- Job: the inner end of a drone's folding arm, between hinge fork and arm tube.
- Datum: hinge centre; x outward, z along the fold pin, y toward it.
- Fork: cheeks 60 mm apart inside, an 8 mm pin at y = 32, and a stop face at x = -20 that the open arm rests on.
- Tube: 50 mm outside. Its axis passes (15, 0, 0) and leans 8 degrees from x toward +z.
- Latch: 15 mm wide, on a 4 mm pin at (38, -38). Its 9 mm spring stands at x = 58 on a seat at y = -30.
- A hand-turned ring runs on a 56 mm barrel, 53 to 75 mm along the tube's axis from (15, 0, 0), and needs end stops.
- Load: 210 N across the tube, 752 mm out from (15, 0, 0); 161 N m at the hinge, 15 mm further in.
- Power and data leads pass through the middle.
- Folded many times a day in dust and spray. 30,000 a year.

The tube's lean of 8 degrees from square to the pin is built into the piece, so the tube stays a plain straight one. The barrel follows the tube; ears, latch lugs and spring seat stand square to the pin.

It is an A380 die casting with a slide for the barrel. Socket and ears are milled and the bush seats reamed in line, because these set the arm's angle and play.

161 N m across ears 52.1 mm apart at the pin is 3.1 kN on each. They are 6.45 mm thick at y = 0 and, with the casting's draft, 5.8 mm at the pin, where they are bored 10 mm for flanged bushes. With 1 mm flanges the width is 59.9 mm, which leaves 0.05 mm a side in the fork. Flats milled at x = -20 butt on the fork.

The tube is bonded 80 mm deep in a 50.1 mm bore, and an M5 bolt crosses it. The bolt's two bosses rise to 30 mm from the axis and also serve as the ring's stops.

The part in FreeCAD (millimetres):

```python
"""Rear left root. The origin is the brief's (15, 0, 0) and x runs along the tube; hinge_in_root gives the brief's datum."""

import math
import FreeCAD as App
import Part
from FreeCAD import Vector

REAR_SKEW = 8
STOCK = 0.4
TUBE_D = 50
TUBE_START = 12
PIN_Y = 32
LUG_R = 11
FORK_FACE = -20
CABLE_WAY = 38
PLATE_X, PLATE_T, PLATE_HALF, EAR_IN, EAR_OUT, EAR_HEEL = 15, 6, 31, 22.5, 28.95, -25
ROOT_D, ROOT_L, GLUE_GAP, CROSS_BOLT_X, CROSS_BOSS = 56, 92, 0.1, 62, 30
BUSH_D = 10
LATCH_PIVOT = (38, -38)
LATCH_PIN_D = 4
LATCH_EAR = (8, 12)
SPRING_X = 58
SPRING_SEAT = -30
SPRING_D = 9
SPRING_WIRE = 1
CLEAR = {3: 3.4, 4: 4.5, 5: 5.5, 6: 6.6}
X, Y, Z = Vector(1, 0, 0), Vector(0, 1, 0), Vector(0, 0, 1)


def tan(a):
    return math.tan(math.radians(a))


def outline(points, z=0):
    """A polygon; a third number rounds that corner."""
    corners = []
    for i, p in enumerate(points):
        at = Vector(p[0], p[1], z)
        if len(p) < 3:
            corners.append([at])
            continue
        before, after = points[i - 1], points[(i + 1) % len(points)]
        a = (Vector(before[0], before[1], z) - at).normalize()
        b = (Vector(after[0], after[1], z) - at).normalize()
        half = a.getAngle(b) / 2
        reach = p[2] / math.tan(half)
        middle = at + (a + b).normalize() * (p[2] / math.sin(half) - p[2])
        corners.append([at + a * reach, middle, at + b * reach])
    edges = []
    for i, corner in enumerate(corners):
        if len(corner) == 3:
            edges.append(Part.Arc(*corner).toShape())
        edges.append(Part.LineSegment(corner[-1], corners[(i + 1) % len(corners)][0]).toShape())
    return Part.Wire(edges)


def pad(points, z0, z1):
    """Extrudes an outline from z0 to z1."""
    return Part.Face(outline(points, z0)).extrude(Vector(0, 0, z1 - z0))


def drafted(section, z0, z1, draft):
    """Lofts from z0 to z1, narrowing by the draft; section(d) gives the outline drawn in by d.
    The outline's y becomes the hinge's z, and its z the hinge's -y."""
    d = abs(z1 - z0) * tan(draft)
    solid = Part.makeLoft([outline(section(0), z0), outline(section(d), z1)], True, True)
    return solid.rotated(Vector(0, 0, 0), X, 90)


def turned(profile, at, way):
    """Revolves (radius, height) points about an axis."""
    points = [Vector(r, 0, h) for r, h in profile]
    solid = Part.Face(Part.makePolygon(points + points[:1])).revolve(Vector(0, 0, 0), Z, 360)
    return solid.transformed(App.Placement(at, App.Rotation(Z, way)).toMatrix())


hinge_in_root = (App.Placement(Vector(0, 0, 0), App.Rotation(Y, REAR_SKEW))
                 * App.Placement(Vector(-PLATE_X, 0, 0), App.Rotation())).toMatrix()

ROOT_BORE = TUBE_D / 2 - STOCK / 2
ROOT_CORE = [(0, -12), (CABLE_WAY / 2, -12), (CABLE_WAY / 2 + 0.5, 3), (ROOT_BORE - 2.5, 6), (ROOT_BORE - 2.2, TUBE_START + STOCK), (ROOT_BORE - 1.4, TUBE_START + STOCK),
             (ROOT_BORE, ROOT_L - 1.5), (ROOT_BORE + 1.5, ROOT_L + 1), (0, ROOT_L + 1)]

# The barrel lies along x; ears, latch lugs and spring seat stand square to the fold pin.
back, front, ear = PLATE_X - PLATE_T / 2, PLATE_X + PLATE_T / 2, EAR_OUT + 1.2

barrel = turned([(0, -9), (ROOT_D / 2, -9), (ROOT_D / 2, ROOT_L - 0.5), (ROOT_D / 2 - 0.5, ROOT_L), (0, ROOT_L)], Vector(0, 0, 0), X)
behind = Part.makeBox(60, 100, 100, Vector(PLATE_X - 60, -50, -50))
barrel = barrel.cut(behind.transformed(hinge_in_root))


def clevis_section(d):
    half = [(front - d, PLATE_HALF + 1 - d), (back - 0.5 + d, PLATE_HALF + 1 - d), (back - 0.5 + d, ear - d),
            (FORK_FACE, ear - d), (FORK_FACE, EAR_IN + d),  # flats that butt on the fork
            (back + d, EAR_IN + d, 1.5 + d)]
    return half + [(p[0], -p[1], *p[2:]) for p in reversed(half)]


clevis = drafted(clevis_section, 0, PLATE_HALF, 1.2).fuse(drafted(clevis_section, 0, -PIN_Y - LUG_R, 1.2))
ears = [(FORK_FACE - STOCK, 0), (FORK_FACE + 1, EAR_HEEL, 4), (2, EAR_HEEL), (back - 1, -PLATE_HALF), (front + 1, -PLATE_HALF), (front + 1, PLATE_HALF),
        (LUG_R, PLATE_HALF), (LUG_R - 0.5, PIN_Y + LUG_R - 0.5, 10), (FORK_FACE + 9, PIN_Y + LUG_R - 0.5, 10), (FORK_FACE + 0.4, 12)]
clevis = clevis.common(pad(ears, -40, 40))
for z in (EAR_OUT, -45):
    clevis = clevis.cut(Part.makeBox(LUG_R + 0.3 - FORK_FACE + 5, 100, 45 - EAR_OUT, Vector(FORK_FACE - 5, -50, z)))

x, y = LATCH_PIVOT
lug_side = pad([(x - 14, -15), (x - 5, y - 5.5, 4), (x + 5, y - 5.5, 4), (x + 14, -15)], -20, 20)
lugs = []
for s in (-1, 1):
    low, high = sorted((s * (LATCH_EAR[0] - 0.4), s * (LATCH_EAR[1] + 0.6)))

    def lug_section(d):
        return [(x - 20 + d, low + d), (x + 20 - d, low + d), (x + 20 - d, high - d), (x - 20 + d, high - d)]

    lugs.append(drafted(lug_section, 15, 50, 1.5).common(lug_side))

seat_r = (SPRING_D + 3) / 2
seat_h = -SPRING_SEAT - 21
seat = Part.makeCone(seat_r, seat_r - seat_h * tan(3), seat_h, Vector(SPRING_X, -21, 0), -Y)
peg_r = (SPRING_D - 2 * SPRING_WIRE - 1) / 2
peg = Part.makeCone(peg_r, peg_r - 5 * tan(6), 5, Vector(SPRING_X, SPRING_SEAT, 0), -Y)

cross_bosses = [turned([(0, 24), (6.5, 24), (6, CROSS_BOSS - 0.15), (2.8, CROSS_BOSS), (0, CROSS_BOSS)],
                       Vector(CROSS_BOLT_X, 0, 0), Vector(0, 0, s)) for s in (-1, 1)]

on_hinge = [shape.transformed(hinge_in_root) for shape in (clevis, *lugs, seat, peg)]
root = barrel.multiFuse(on_hinge + cross_bosses).removeSplitter()
root = root.cut(turned(ROOT_CORE, Vector(0, 0, 0), X))
root = root.cut(Part.makeCylinder((TUBE_D + GLUE_GAP) / 2, ROOT_L + 1 - TUBE_START, Vector(TUBE_START, 0, 0), X))

pin_hole = Part.makeCylinder(BUSH_D / 2, 2 * EAR_OUT + 4, Vector(0, PIN_Y, -EAR_OUT - 2), Z)
latch_hole = Part.makeCylinder((LATCH_PIN_D - 0.02) / 2, 2 * LATCH_EAR[1] + 4, Vector(x, y, -LATCH_EAR[1] - 2), Z)
for hole in (pin_hole, latch_hole):
    root = root.cut(hole.transformed(hinge_in_root))
for s in (-1, 1):
    root = root.cut(Part.makeCylinder(CLEAR[5] / 2, 8, Vector(CROSS_BOLT_X, 0, s * CROSS_BOSS), Vector(0, 0, -s)))

result = root.removeSplitter()
Part.show(result)
```
